- A cable sleeve, Ø50, lies in a loop on the deck of a robot's head. It slides back and forth whenever the arm lifts. It needs a smooth floor, clear of the bolt heads on the deck.
- Datum: the turning axis; x to the rear, y to the side, in mm.
- Supports: five posts, Ø28, all level and 21 above the bolt heads. Those at (-305, -296), (-305, -87), (283, -296) and (283, -87) have M6 threads; the one at (0, -296) is plain. A gear case's roof lies at the same level, up to 162 from the axis.
- Room: a wall at y = -316, another at x = 305, and a Ø130 tube on the axis.
- The loop keeps clear of the four threaded corners.
- Dry, some dust, no grease allowed on the sleeve; allow a rise of 30 K.
- 120 a year.

The sleeve has to slide dry for years, so the floor itself must be slippery. Acetal does that without grease and doesn't shed paint as a steel sheet would. It comes as flat sheet and is laser-cut.

The tray is 618 × 239, from x = -320 to 298 and y = -311 to -72. It keeps 5 mm from the side wall, 7 from the rear one and 7 from the tube, which also leaves room for the plastic to grow: 618 × 0.00011 × 30 K = 2 mm.

At 6 mm thick it bridges the roughly 300 mm between posts. The plain post carries the middle of the outer edge, and the gear case's roof the inner part, so it needs no ribs.

Four 9 mm holes take M6 screws at the corners, with washers 18 wide under the heads. The heads stand on top, where the loop doesn't reach, so the sheet needs no counterbores. The holes are so wide because of warmth: between screws 588 apart the tray outgrows the cast-iron head by 588 × (0.00011 - 0.00001) × 30 K = 1.8 mm. The usual 6.6 holes would take up only 0.6, and the other 1.2 could bow the floor by 2/π × √(588 × 1.2) = 17 mm. Holes of 9 give 3 of play, and the screws are only lightly tightened, in thread locker, so that the sheet can slide. Its flatness when warm is still to be tested. Corners are R12.

CAD program (CadQuery, mm):

```python
"""Harness tray."""

import cadquery as cq

TRAY_T = 6
TRAY_OUTLINE = (-320, 298, -311, -72)
TRAY_CORNER_R = 12
TRAY_POSTS = [(x, y) for x in (-305, 283) for y in (-296, -87)]
TRAY_HOLE = 9  # the warm acetal outgrows the iron by 1.8, and slides under washers 18 wide

x0, x1, y0, y1 = TRAY_OUTLINE

tray = (
    cq.Workplane("XY", origin=(x0, y0, 0))
    .box(x1 - x0, y1 - y0, TRAY_T, centered=False)
    .edges("|Z")
    .fillet(TRAY_CORNER_R)
    .faces(">Z")
    .workplane(origin=(0, 0, TRAY_T))
    .pushPoints(TRAY_POSTS)
    .hole(TRAY_HOLE)
)

result = tray
```
